A robot's plastic hood needs a frame at its rear, which leans 8° forward. Points are (across, up) in mm on the frame's rear face, from a point on the centre line 230.7 above the floor plate.

- Hood skin: inside half width 259, top at 245, corners R77. It is fixed by M4 screws from behind at (±247, ±105).
- As the skin slides on from behind, blocks on its sides must pass: 24 high, reaching 18 in, centred at heights -146, 2 and 151.
- Rear cover: four M4 posts at (±206, ±150).
- Two tie bars with M5 threads meet the front face at (±163, 212).
- Floor plate: M4 screws from below at ±80, 20.6 ahead of the rear face's foot. Bolt heads at ±126 stay clear.
- Service opening: at least 340 x 340.
- Someone may push the top with 200 N.
- 40 a year.

Everything this frame holds lies in one leaning plane except the floor, so it is one flat sheet with one bent foot. Aluminium 5052 of 3.04 mm bends without cracking and holds pressed-in nuts.

The outline is 258.7 to each side, 0.3 inside the skin, and so supports its sides and top. A 376 x 380 window leaves bands about 50 wide at the top and 70 at the sides. Six notches, 20 deep and 28 high, let the skin's blocks slide past, and about 50 of band remains beside them.

The skin's and floor's screws enter pressed-in nuts, and the rear cover's posts are pressed in too, so no loose nut has to be held inside the hood. The tie bars take the 200 N push at the top, which would otherwise bend the foot.

The foot is 220 wide, stops short of the bolt heads at ±126, and runs 34 forward under the frame. The part is laser-cut, bent and anodised.

The part in CadQuery (millimetres):

```python
"""Rear hoop. z counts up from the ground under the robot, and y to the rear.
The brief's point on the rear face is at (0, 191.1, 1090.1), and the floor plate's top at z = 859.35."""

import math
import cadquery as cq

SIDES = (1, -1)
CLEAR = {3: 3.4, 4: 4.5, 5: 5.5, 6: 6.6, 8: 9, 10: 11}  # ISO 273 medium
CLINCH_HOLE = {4: 5.4, 6: 8.7}
STANDOFF_HOLE = 7.1
STOUT = 3.04
PLATE = 6.35


def cos(degrees):
    return math.cos(math.radians(degrees))


def sin(degrees):
    return math.sin(math.radians(degrees))


def four(x, y, cx=0, cy=0):
    """The corners of a rectangle of half sizes x and y."""
    return [(cx + i * x, cy + j * y) for j in (-1, 1) for i in SIDES]


def both(points):
    """Points of the left side, then their mirror images."""
    return [(side * x, *rest) for side in SIDES for x, *rest in points]


WALL = 3  # formed and hot-bent ABS
LUG_HOLE = 12
HOOD_X = 262
HOOD_Z0 = 848
HOOD_Z1 = 1336
HOOD_MID = (HOOD_Z0 + HOOD_Z1) / 2
BACK_Y = 205
BACK_LEAN = 8
FLOOR_Z = 853
FLOOR_T = PLATE
FLOOR_TOP = FLOOR_Z + FLOOR_T
HOOP_X, HOOP_R, HOOP_FOOT, REAR_HOOP_IN, REAR_HOOP_WINDOW = HOOD_X - WALL - 0.3, 78, 34, 14, (188, 190)
REAR_FOOT_X = 110
REAR_FOOT_SCREWS = both([(80, 203)])
SHELL_SCREWS = four(HOOD_X - WALL - LUG_HOLE, 105)
SURROUND_SCREWS = four(206, 150)
SHELL_PEG_ZS = (945, 1092, 1239)
SHELL_PEG_BLOCK = (24, 18, 30)
TIES = both([(163, 1300)])


def up_face(z, behind=0):
    """A height over the ground, measured from the middle up the leaning back of the hood, or up a plane that lies so far inside it."""
    return (z - HOOD_MID + behind * sin(BACK_LEAN)) / cos(BACK_LEAN)


outer = cq.Plane(
    origin=(0, BACK_Y - REAR_HOOP_IN * cos(BACK_LEAN), HOOD_MID - REAR_HOOP_IN * sin(BACK_LEAN)),
    xDir=(-1, 0, 0),
    normal=(0, cos(BACK_LEAN), sin(BACK_LEAN)),
)


def rounded_plates(spots, width, height, radius):
    """Plates with round corners, as thick as the hoop, under its outer face."""
    return (
        cq.Workplane(outer)
        .pushPoints(spots)
        .rect(width, height)
        .extrude(-STOUT)
        .edges(cq.selectors.ParallelDirSelector(outer.zDir))
        .fillet(radius)
    )


def hoop_foot():
    """The foot that is bent from the hoop onto the floor."""
    c, s = cos(BACK_LEAN), sin(BACK_LEAN)
    knee, top = (outer.origin.y - (z - outer.origin.z) * s / c for z in (FLOOR_TOP, FLOOR_TOP + 30))
    toe = knee - HOOP_FOOT
    inner_knee = knee - STOUT * c / (1 - s)
    return (
        cq.Workplane("YZ")
        .polyline([
            (toe, FLOOR_TOP),
            (knee, FLOOR_TOP),
            (top, FLOOR_TOP + 30),
            (top - STOUT * c, FLOOR_TOP + 30 - STOUT * s),
            (inner_knee, FLOOR_TOP + STOUT),
            (toe, FLOOR_TOP + STOUT),
        ])
        .close()
        .extrude(REAR_FOOT_X, both=True)
        .edges(cq.selectors.NearestToPointSelector((0, inner_knee, FLOOR_TOP + STOUT)))
        .fillet(STOUT)
        .edges(cq.selectors.NearestToPointSelector((0, knee, FLOOR_TOP)))
        .fillet(2 * STOUT)
    )


low = up_face(HOOD_Z0 + WALL + 1, REAR_HOOP_IN + STOUT)
high = up_face(HOOD_Z1 - WALL - 0.3, REAR_HOOP_IN)
web_end = up_face(FLOOR_TOP + 11, REAR_HOOP_IN)

web = rounded_plates([(0, (low + high) / 2)], 2 * HOOP_X, high - low, HOOP_R)
below = cq.Workplane(outer).center(0, web_end - 50).rect(2 * HOOP_X + 20, 100).extrude(-STOUT)
window = rounded_plates([(0, 5)], 2 * REAR_HOOP_WINDOW[0], 2 * REAR_HOOP_WINDOW[1], 40)
pegs = rounded_plates(  # the shell's pegs pass here
    both([(HOOP_X, up_face(z, REAR_HOOP_IN + STOUT / 2)) for z in SHELL_PEG_ZS]),
    2 * SHELL_PEG_BLOCK[1] + 4,
    SHELL_PEG_BLOCK[0] + 4,
    6,
)

hoop = web.cut(below).cut(window).cut(pegs).union(hoop_foot())

hoop = (
    hoop.copyWorkplane(cq.Workplane(outer))
    .pushPoints(SHELL_SCREWS)
    .hole(CLINCH_HOLE[4], STOUT)
    .pushPoints(SURROUND_SCREWS)
    .hole(STANDOFF_HOLE, STOUT)
    .pushPoints([(x, up_face(z, REAR_HOOP_IN + STOUT)) for x, z in TIES])
    .hole(CLEAR[5], STOUT)
)

hoop = (
    hoop.copyWorkplane(cq.Workplane("XY", origin=(0, 0, FLOOR_TOP)))
    .pushPoints(REAR_FOOT_SCREWS)
    .circle(CLINCH_HOLE[4] / 2)
    .cutBlind(STOUT)
)

result = hoop
```
